- This arm carries the upper contact of an outdoor 35 kV fuse cutout out from the insulator's top end.
- Datum: the insulator's end face and axis.
- Insulator: steel end face 54 mm across, four M8 threads on a 20 mm radius, one of them pointing along the arm.
- Contact parts: two M8 bolts at 166 and 187 mm from the axis. A steel bracket lies on the arm's inner face. A copper strap, 25 × 3 mm, lies on the outer face and carries the 200 A.
- Room: from 156 mm outward a hood encloses the arm, with 43 mm between its side walls. The contact leaf crosses the arm's line from 204 mm.
- Loads, which oppose each other: contact thrust of 78 N outward, 264 mm from the axis; closing blow of 300 N toward the axis, on a line 54 mm inside the end face. The contact spring loses force as the arm gives.
- 3,000 a year, in all weathers.

Since the copper strap takes the current, the arm only has to be strong and stiff. That allows galvanised S355 plate, laser-cut with no bends and no tooling.

It is 40 × 6 mm. The closing blow acts 57 mm from the plate's mid-plane and bends it hardest at the 166 mm hole, where 31 mm of width remains: 300 × 57 / 186 mm³ = 92 MPa, far below the 355 MPa yield. Stiffness is the better reason for 6 mm. Plate of 4 mm would bend (6/4)³ = 3.4 times as far under the contact thrust and let the spring relax.

The 40 mm width runs straight to the tip and leaves 1.5 mm to each wall of the hood. The arm ends at 199 mm, short of the leaf's bend. At the root it widens to a 60 mm eye, which covers the whole end face and surrounds the four bolts. All holes are 9 mm, so the contact parts can be lined up before the M8 bolts are tightened.

CAD program (build123d, mm):

```python
"""Upper arm."""

from build123d import *

CLEAR = {3: 3.1, 5: 5.5, 8: 9}
BOLT_R = 20
ARM_W, ARM_T, ARM_EYE, ARM_L = 40, 6, 60, 199
ARM_HEAD_L = 18
ARM_HOLES = (166, 187)
head_w = ARM_W

with BuildPart() as arm:
    with BuildSketch(Plane.YZ) as outline:
        Circle(ARM_EYE / 2)
        Rectangle(ARM_W, ARM_L, align=(Align.CENTER, Align.MIN))
        with Locations((0, ARM_L - ARM_HEAD_L / 2)):
            Rectangle(head_w, ARM_HEAD_L)
        fillet(outline.vertices().group_by(Axis.Y)[-1], 3)
        with PolarLocations(BOLT_R, 4):
            Circle(CLEAR[8] / 2, mode=Mode.SUBTRACT)
        with Locations([(0, z) for z in ARM_HOLES]):
            Circle(CLEAR[8] / 2, mode=Mode.SUBTRACT)
    extrude(amount=ARM_T)

result = arm.part
```
